A tail fin on a towed sonar body needs its outer end closed.

- The fin points upward, 30° from vertical, and floods with seawater as the body goes down.
- Skins: ASA, 5 mm thick, glued to this part. At the tip they form a symmetrical section 838 mm long and 114 mm thick.
- Datum: the trailing edge. Three aluminium spars end level with the skins at 430, 590 and 750 mm forward of it, each with an M8 thread in its end.
- This part holds the skins to the spars along the span.
- The outside must be smooth in the flow.
- Used from −10 to 45 °C, in sun and salt water.
- Yearly quantity: four.

Trapped air would keep the fin from flooding, and the tip is its highest point. So the plate has a 10 mm vent, 220 mm from the trailing edge.

The plate lies on the ends of the skins and has their full outside outline, so no skin edge faces the flow. ASA glues to ASA, expands with it and stands sunlight.

Three M8 countersunk screws fix it to the spars. Their heads sink flush and take 4.5 mm of the thickness, so a 10 mm plate keeps 5.5 mm under each head. Thin sheet would leave nothing there to clamp.

The outline is routed from flat sheet, which suits four a year because no mould is needed. A laser would melt and char ASA of this thickness, and the fumes are poisonous. The screw holes are then drilled and countersunk.

CAD program (build123d, mm):

```python
"""Fin tip. The brief's datum, the trailing edge, is at x = -2170, and x points forward. The plate lies on the skins at z = 0, and its outer face is at z = 10."""

import math
from build123d import *

CLEAR = {3: 3.4, 4: 4.5, 6: 6.6, 8: 9, 10: 11, 12: 13.5, 16: 17.5, 20: 22, 30: 33}
SINK = 2.24  # ISO 10642 head, in diameters
FLOOD_HOLE = 20
FIN_DRAIN_X = -1950
FIN_ROOT = 180
FIN_TIP = 970
FIN_TRAIL = -2170
FIN_LEAD = (-1200, -1332)
FIN_THICK = 0.14
FIN_SPARS = (-1420, -1580, -1740)
RIB_T = 10


def rounded_path(corners, closed):
    """Lines through corners (x, y), and an arc at each corner (x, y, radius)."""
    spots, turns = [Vector(c[0], c[1]) for c in corners], []
    for k, (corner, at) in enumerate(zip(corners, spots)):
        if len(corner) < 3:
            turns.append([at])
            continue
        back, on = (spots[k - 1] - at).normalized(), (spots[(k + 1) % len(spots)] - at).normalized()
        half, r = math.radians(back.get_angle(on)) / 2, corner[2]
        turns.append([at + back * (r / math.tan(half)), at + (back + on).normalized() * (r / math.sin(half) - r), at + on * (r / math.tan(half))])
    edges = []
    for k, turn in enumerate(turns):
        if len(turn) == 3:
            edges.append(Edge.make_three_point_arc(*turn))
        following = turns[(k + 1) % len(turns)][0]
        if (closed or k + 1 < len(turns)) and (following - turn[-1]).length > 1e-6:
            edges.append(Edge.make_line(turn[-1], following))
    return Wire(edges)


def filled(wire):
    face = Face(wire)
    return face if face.normal_at().Z > 0 else -face


def outline(*corners):
    return filled(rounded_path(corners, True))


def disc(d, at=(0, 0)):
    return Face(Wire.make_circle(d / 2, Plane((*at, 0))))


def half_section(*corners):
    """The face that is revolved about Z, from corners (radius, z)."""
    return Plane.XZ * outline(*corners)


def spun(*corners):
    return Solid.revolve(half_section(*corners), 360, Axis.Z)


def countersunk(m, depth):
    """A clearance hole whose countersink takes an ISO 10642 head flush with z = 0."""
    head, r = SINK * m / 2, CLEAR[m] / 2
    return spun((0, 2), (head + 2, 2), (r, r - head), (r, -depth), (0, -depth))


def at_spots(spots, z=0.0, down=False):
    return [Pos(x, y, z) * Rot(180 * down, 0, 0) for x, y in spots]


def placed(shape, places):
    return [place * shape for place in places]


def outward(surface, v, u):
    du, dv = surface(v, u + 1e-5) - surface(v, u - 1e-5), surface(v + 0.05, u) - surface(v - 0.05, u)
    return du.normalized().cross(dv.normalized()).normalized()


def steps(first, last, count):
    return [first + (last - first) * k / (count - 1) for k in range(count)]


def solve(miss, low, high):
    for _ in range(40):
        low, high = ((low + high) / 2, high) if miss((low + high) / 2) * miss(low) > 0 else (low, (low + high) / 2)
    return low


def mirrored_arcs(points):
    """The face between a chain of arcs through an odd number of points and its mirror image in X."""
    other = [(x, -y) for x, y in points[::-1]]
    arcs = [Edge.make_three_point_arc(*run[k:k + 3]) for run in (points, other) for k in range(0, len(points) - 2, 2)]
    return filled(Wire([*arcs, Edge.make_line(points[-1], other[0]), Edge.make_line(other[-1], points[0])]))


def fin(r, u):
    """One side of a NACA 00xx section, from the trailing edge to the nose; it starts and ends 6 beyond the fin's middle plane."""
    lead = FIN_LEAD[0] + (FIN_LEAD[1] - FIN_LEAD[0]) * (r - FIN_ROOT) / (FIN_TIP - FIN_ROOT)
    chord, w = lead - FIN_TRAIL + 60, 1 - u
    return Vector(lead - chord * w**2, r, 5 * FIN_THICK * chord * (0.2969 * w - 0.126 * w**2 - 0.3516 * w**4 + 0.2843 * w**6 - 0.1036 * w**8) - 6)


def fin_plan(r, inset=0.0):
    spot = lambda u: fin(r, u) - outward(fin, r, u) * inset
    ends = [solve(lambda u: spot(u).Z - edge, end, 0.5) for end, edge in ((0, 4 + inset / 2), (1, 3))]
    return mirrored_arcs([(p.X, p.Z) for p in map(spot, steps(*ends, 21))])


SPAR_ENDS = [(x, 0) for x in FIN_SPARS]

with BuildPart() as part:
    extrude(fin_plan(FIN_TIP) - disc(FLOOD_HOLE / 2, (FIN_DRAIN_X, 0)), RIB_T)
    add(placed(countersunk(8, RIB_T), at_spots(SPAR_ENDS, RIB_T)), mode=Mode.SUBTRACT)

result = part.part
```
